- Carries the pusher motor on the rear end of an aircraft's hollow pylon.
- Datum: motor axis on the pylon's end face; x across, y up.
- Pylon end: 54 mm wide, from y = +24 to −52, corner radii 14 mm above and 6 mm below. Its wall is 1.4 mm thick. M3 threads at (±21.5, −22) and (±20, −43).
- Motor: four M3 threads on a 25 mm circle, at 0°, 90°, 180° and 270°. Screws come from the pylon's side. The rim of the motor's base has four air notches of 4.5 mm radius, midway between the threads.
- Three 4.6 mm leads, side by side, and cooling air pass from pylon to motor below the motor's base, which is 36 mm across.
- Motor cowl: its 1.4 mm flange lies on the plate's rear face, with the pylon end's outline and a 44.8 mm opening round the motor, and is held by the same four pylon screws. Its round-ended sleeve, 25.6 × 10.6 mm outside with a 1 mm wall, centred at (0, −27), passes through the plate and keeps the leads off the cut edge.
- Loads: thrust up to 40 N toward the pylon, torque 0.8 N m, motor and propeller 0.27 kg at 4 g.
- Warm motor, rain.
- Yearly need: 60.

The thrust presses the plate on the pylon's rim all round, so the four pylon screws carry only torque and weight. A flat plate is enough, and its outline copies the pylon's end, so no edge stands in the airstream.

I choose 3 mm aluminium: stiff across the 51 mm opening, and unharmed by a warm motor. Every feature is a through-cut, so one laser pass makes it; then it is tumbled and painted.

A slot of 26 × 11 mm, centred 27 mm below the axis, takes the three leads and part of the air. Four 9 mm holes on a 32 mm circle feed air straight into the motor's base. They sit at 45°, between the motor screws, which leaves about 5 mm of metal between holes. There is a 10 mm hole on the axis. All screw holes are 3.4 mm.

The part in CadQuery (millimetres):

```python
"""Motor plate."""

import cadquery as cq

CLEAR = {1.6: 1.8, 2: 2.2, 2.5: 2.8, 3: 3.4, 4: 4.5, 5: 5.5}
PYLON_HALF = 27
PYLON_LOW = 171
PYLON_TOP = 247
PYLON_BACK = (PYLON_TOP, PYLON_LOW, PYLON_HALF, 14, PYLON_HALF, 6)
MOTOR_Z = 223
MOTOR_CROSS = 25
PLATE_THICK = 3
PLATE_SCREWS = [(21.5, -22), (20, -43)]
PLATE_VENT, PLATE_VENTS, PLATE_WINDOW = 9, 32, (-27, 26, 11)
SIDES = (1, -1)  # starboard, port

PLATE_HOLES = [(s * x, y) for x, y in PLATE_SCREWS for s in SIDES]


def plate_blank():
    """The pylon's end, about the motor's axis."""
    return (
        cq.Workplane("XY")
        .moveTo(0, (PYLON_TOP + PYLON_LOW) / 2 - MOTOR_Z)
        .rect(2 * PYLON_HALF, PYLON_TOP - PYLON_LOW)
        .extrude(PLATE_THICK)
        .edges("|Z and >Y")
        .fillet(PYLON_BACK[3])
        .edges("|Z and <Y")
        .fillet(PYLON_BACK[5])
    )


plate = (
    plate_blank()
    .faces(">Z")
    .workplane(origin=(0, 0, 0))
    .hole(10)
    .pushPoints(PLATE_HOLES)
    .hole(CLEAR[3])
    .polarArray(MOTOR_CROSS / 2, 0, 360, 4)
    .hole(CLEAR[3])
    .polarArray(PLATE_VENTS / 2, 45, 360, 4)
    .hole(PLATE_VENT)
    .pushPoints([(0, PLATE_WINDOW[0])])
    .slot2D(*PLATE_WINDOW[1:])
    .cutThruAll()
)

result = plate
```
